The gripper's 12 mm frame plate is hung from one pad at its top centre and would twist without help. Two upright tubes, 50 mm wide and 40 mm deep, are welded to its back. I need the cross member that joins them, once behind the pad and once low down.

Measured from the plate's centreline, the uprights' inner faces are 310 mm either way. Behind the pad, two rows of M16 nuts stand 84 mm apart in height, and the member must lie between them; about 56 mm is free. The tyre's sidewall comes within 68 mm of the plate's back.

At worst, when the trolley bumps its stops with a wheel on, the pad twists each half of the upper member with about 1 kN m. Painted after welding. 40 a year.

Twist is the load here, so the section has to be closed. A flat bar or an angle of the same weight would give way.

I use S355 tube of 50 × 40 × 3 mm, with the 50 mm side upright. It fits between the nuts with about 3 mm on each side, and stands 40 mm off the plate, 28 mm clear of the tyre. Its depth matches the uprights, so the backs are flush. There the square end meets the upright's 6 mm corner radius, which leaves a groove 0.8 mm wide at the wall's inner face and 6 mm at its outer face. It is filled with weld to the wall's full thickness.

The middle of the wall encloses 47 × 37 = 1,739 mm². If the tube took the whole 1 kN m without help from the plate, the shear stress would be 1,000,000 / (2 × 1,739 × 3) = 96 MPa, less than half of what S355 stands in shear.

The tube is sawn square to 620 mm and butts against both uprights. As the welds shut its ends, a 4.5 mm vent is drilled at mid-length in a narrow side, which the plate doesn't cover.

The model, in build123d:

```python
"""Frame rail. Drawn with its length along z and its upper side toward +x, so the vent faces down; the origin is its middle, on the plate's centreline."""

from build123d import *

FRAME_TUBE = (50, 40, 3, 6)
UPRIGHT_X = 335


def facing(way, x, y, z, spin=0):
    """A place whose z points up, down, front (-y), back, left (-x) or right; on the four sides its y stays upright."""
    z_dir, x_dir = {"up": ((0, 0, 1), (1, 0, 0)), "down": ((0, 0, -1), (1, 0, 0)), "front": ((0, -1, 0), (1, 0, 0)),
                    "back": ((0, 1, 0), (-1, 0, 0)), "left": ((-1, 0, 0), (0, -1, 0)), "right": ((1, 0, 0), (0, 1, 0))}[way]
    return Location(Plane((x, y, z), x_dir, z_dir)) * Rot(0, 0, spin)


def hollow(width, height, wall, radius):
    """Section of a rectangular tube."""
    with BuildSketch() as section:
        RectangleRounded(width, height, radius)
        RectangleRounded(width - 2 * wall, height - 2 * wall, radius - wall, mode=Mode.SUBTRACT)
    return section.sketch


with BuildPart() as tube:
    extrude(hollow(*FRAME_TUBE), UPRIGHT_X - FRAME_TUBE[0] / 2, both=True)
    with Locations(facing("left", -FRAME_TUBE[0] / 2, 0, 0)):
        Hole(2.25, depth=10)  # vent

result = tube.part
```
